Cover film about 5.4 mm wide is led through a tape feeder over three free-turning guides, all alike, so 9,000 are needed a year. Each runs on a 4.95 mm steel pin between a flat steel face behind and a retaining head in front, with 8.4 mm between them at the tightest place. The film pulls with up to 4 N and may wrap halfway round, which puts 8 N on the pin. It must stay on the guide at the front, where nothing else holds it; behind, the casting does. The guides run dry, indoors, a few millimetres of film at a time.

At 9,000 a year of one shape, a mould pays quickly. Acetal runs dry on steel, and the pressure is only 8/(4.95 x 8) = 0.2 MPa.

The barrel is 6.8 long, enough for 5.4 mm of film with room to wander. It grows from 10 to 10.2 across toward the flange, which is the draft that lets it leave the mould and is too slight to steer the film hard. A flange 16 across and 1.2 thick keeps the film on at the front. Behind, the casting does that, so a second flange, which would need a split mould, is left out.

The total length of 8 leaves 0.4 of end play at the tightest place. The bore is 5.15, so it turns freely on the pin with 0.2 of clearance. That leaves a wall of about 2.4, even enough to mould without sink marks, and the gate sits on the flange.

The model, in build123d:

```python
"""Film idler."""

from build123d import *

IDLER_PIN_D = 5
ROLLER_L = 8


def spindle(z, *steps, bore=0):
    """A round piece from z upward; each step is (diameter, length), or (diameter, length, diameter at its end) for a cone."""
    points = [(bore / 2, z)]
    for d, length, *end in steps:
        points += [(d / 2, z), ((end or [d])[0] / 2, z + length)]
        z += length
    with BuildPart() as piece:
        with BuildSketch(Plane.XZ):
            Polygon(*dict.fromkeys(points), (bore / 2, z), align=None)
        revolve(axis=Axis.Z)
    return piece.part


def head(d, height, edge=0.3):
    return (d, height - edge), (d, edge, d - 2 * edge)


result = spindle(0, (10, ROLLER_L - 1.2, 10.2), *head(16, 1.2), bore=IDLER_PIN_D + 0.15)
```
